This part is the floor and rear wall of an RF match box, 300 a year. It carries the 4.8 kg box, closes the earthed case in room air and stands on a flat face. Seen from the front, x runs from mid-width, y from the front edge, z from the underside; places are (x,y).

M5 bolts, entering 8 mm at most: (±60,18), (±60,218).

M3 from below: drive plate (-70,5), (-25,5), (50,5); side panels (±92,68), (±92,141), (±92,220); capacitor (29.3,50), (43.3,50), (57.3,50), (29.3,207), (57.3,207); vane bearing (-61,182), (-45,182).

M4 from below: coil legs (8,60.7), (8,119.7), (8,193.3).

Lid, underside at z 102: M3 (±25.4,221.5), (±76.2,221.5).

Side panels, inner faces x ±98, flanges in to ±86: M3 at y 222, z 92.5.

Output plate, on the rear face at y 229.5: M4 at x -88.5, -4.5, z 31, 71. Its live conductor, in a 16 mm insulator, is at x -59.5, z 51.

Floor and rear wall are one folded sheet, so the case has no seam where they meet. I use 2 mm 5052-H32, turret punched, folded at a 2 mm inside radius and painted, with the seams masked bare for earth contact. The M4 countersinks go 1.75 mm deep, so 1.5 mm sheet would not hold them. All the floor screws are sunk because the underside must sit flat.

The wall's top folds forward into a 14 mm lip for the lid's nuts. At 163 mm wide, the lip stops 4.5 mm short of each side panel's flange. The wall's sides fold into returns that back the side panels. These are 9 mm deep and end at y 220.5. The nut hole at y 222 is 4.2 mm wide and would break out of that edge, so each return widens to 14 mm there.

A 36 mm hole leaves 10 mm of air round the output's insulator.

The model, in CadQuery:

```python
"""Base."""

import math
import cadquery as cq

WIDTH, LENGTH, HEIGHT = 200, 230, 104
SHEET, BEND_R, FLANGE, RELIEF = 2, 2, 14, 2
BEND = SHEET + BEND_R
SIDE, TOP = WIDTH / 2 - SHEET, HEIGHT - SHEET  # inner faces
REAR = LENGTH - 0.5  # outer face of the rear wall
BASE_W = 195
LIP_W = 163
FOOT_TO = 225.5
EAR_TO = TOP - SHEET - 0.3  # the rear wall under the side panels' top flanges; bend reliefs at the corners
RETURN, RETURN_FROM, TAB_Z, TAB_W, TAB_Y = 9, 8, 92.5, 10, 222  # the rear wall's returns behind the side panels
EDGE_X, EDGE_YS, LIP_Y, LID_PITCH = 92, (68, 141, 220), 221.5, 50.8
PLATE = 10
EDGE_SCREWS = [(x, y) for x in (EDGE_X, -EDGE_X) for y in EDGE_YS]
LIP_SCREWS = [((k - 1.5) * LID_PITCH, LIP_Y) for k in range(4)]
SILL_SCREWS = [(x, PLATE / 2) for x in (-70, -25, 50)]
MOUNTS = [(x, y) for x in (-60, 60) for y in (18, 218)]  # M5 nuts in the floor, for bolts that enter 8 at most
SINK = 6
SINK_M4 = 8
CLEAR = {2: 2.4, 3: 3.4, 4: 4.5, 5: 5.3}
CLINCH = {3: 4.2, 4: 5.4, 5: 6.4}
TUNE_AT, LOAD_AT = (-53, 57), (82, 30)
COIL_PITCH = 14.73
COIL_T = 5.5
KNOB_L = 24
STRAP = 1
STRAP_Y = PLATE + KNOB_L
COIL_Y = STRAP_Y + STRAP + COIL_T / 2
COMB_X = 8
COMB_Y = COIL_Y + COIL_PITCH + 0.9
COMB_LEGS = [k * COIL_PITCH for k in (0.5, 4.5, 9.5)]
STANDOFF_SCREWS = [(COMB_X, COMB_Y + y) for y in COMB_LEGS]
SUPPORT_Y = 177
SUPPORT_PITCH = 16
FRAME_T = 10
SUPPORT_SCREWS = [(TUNE_AT[0] + s * SUPPORT_PITCH / 2, SUPPORT_Y + FRAME_T / 2) for s in (-1, 1)]
SPUR_M = 1
SPUR_TEETH = 28
WHEEL_TEETH = 52
SPUR_ANGLE = 15.75
MESH_PLAY = 0.2
CENTRES = SPUR_M * (SPUR_TEETH + WHEEL_TEETH) / 2 + MESH_PLAY
ROTOR_AT = (LOAD_AT[0] - CENTRES * math.cos(math.radians(SPUR_ANGLE)), LOAD_AT[1] + CENTRES * math.sin(math.radians(SPUR_ANGLE)))
FRAME_Y = STRAP_Y + STRAP
BUS_Y = FRAME_Y + FRAME_T
BUS_L = 10
REAR_FRAME_Y = 202
FEET = (-14, 0, 14)
BUS_SCREWS = [(ROTOR_AT[0] + x, BUS_Y + BUS_L / 2) for x in FEET] + [(ROTOR_AT[0] + x, REAR_FRAME_Y + FRAME_T / 2) for x in FEET[::2]]
OUTPUT_AT, OUTPUT_HOLE = (-59.5, 51), 36
DOCK_HOLES = [(x, y) for x in (-55, 29) for y in (-20, 20)]
DOCK_SCREWS = [(OUTPUT_AT[0] - x, OUTPUT_AT[1] + y) for x, y in DOCK_HOLES]


def block(xs, ys, zs):
    size = [b - a for a, b in (xs, ys, zs)]
    return cq.Workplane("XY", origin=(xs[0], ys[0], zs[0])).box(*size, centered=False)


def swapped(places):
    return [(b, a) for a, b in places]


wall, tip, low = REAR - SHEET, REAR - FLANGE, TAB_Z - TAB_W / 2

returns = (
    cq.Workplane("XY", origin=(0, 0, RETURN_FROM))
    .moveTo(SIDE - 2 * BEND, wall)
    .lineTo(SIDE - BEND, wall)
    .tangentArcPoint((SIDE - SHEET, wall - BEND_R), relative=False)
    .lineTo(SIDE - SHEET, tip)
    .lineTo(SIDE, tip)
    .lineTo(SIDE, REAR - BEND)
    .tangentArcPoint((SIDE - BEND, REAR), relative=False)
    .lineTo(SIDE - 2 * BEND, REAR)
    .close()
    .extrude(low + TAB_W - RETURN_FROM)
)

base = (
    cq.Workplane("YZ")
    .moveTo(0, 0)
    .lineTo(REAR - BEND, 0)
    .tangentArcPoint((REAR, BEND), relative=False)
    .lineTo(REAR, TOP - BEND)
    .tangentArcPoint((REAR - BEND, TOP), relative=False)
    .lineTo(tip, TOP)
    .lineTo(tip, TOP - SHEET)
    .lineTo(wall - BEND_R, TOP - SHEET)
    .tangentArcPoint((wall, TOP - BEND), relative=False)
    .lineTo(wall, BEND)
    .tangentArcPoint((wall - BEND_R, SHEET), relative=False)
    .lineTo(0, SHEET)
    .close()
    .extrude(BASE_W / 2)
    .cut(block((LIP_W / 2, SIDE), (tip, REAR), (low + TAB_W, TOP)))
    .union(block((LIP_W / 2 + RELIEF, SIDE), (wall, REAR), (low, EAR_TO)))
    .cut(block((SIDE - BEND, SIDE), (FOOT_TO, REAR), (0, TOP)))
    .union(returns)
    .cut(block((SIDE - SHEET, SIDE), (tip, REAR - RETURN), (RETURN_FROM, low)))
    .copyWorkplane(cq.Workplane("YZ", origin=(SIDE, 0, 0)))
    .pushPoints([(TAB_Y, TAB_Z)])
    .hole(CLINCH[3], SHEET)
    .mirror("YZ", union=True)
)

lip = cq.Workplane("XY", origin=(0, 0, TOP))
floor = cq.Workplane("XY", origin=(0, 0, SHEET))
underside = cq.Workplane("YX")  # local x along Y, local y along X
back = cq.Workplane("ZX", origin=(0, REAR, 0))  # local x along Z, local y along X

base = (
    base.copyWorkplane(lip)
    .pushPoints(LIP_SCREWS)
    .hole(CLINCH[3], SHEET)
    .copyWorkplane(floor)
    .pushPoints(MOUNTS)
    .hole(CLINCH[5], SHEET)
    .copyWorkplane(underside)
    .pushPoints(swapped(EDGE_SCREWS + SILL_SCREWS + BUS_SCREWS + SUPPORT_SCREWS))
    .cskHole(CLEAR[3], SINK, 90, SHEET)
    .copyWorkplane(underside)
    .pushPoints(swapped(STANDOFF_SCREWS))
    .cskHole(CLEAR[4], SINK_M4, 90, SHEET)
    .copyWorkplane(back)
    .pushPoints(swapped([OUTPUT_AT]))
    .hole(OUTPUT_HOLE, SHEET)
    .copyWorkplane(back)
    .pushPoints(swapped(DOCK_SCREWS))
    .hole(CLEAR[4], SHEET)
)

result = base
```
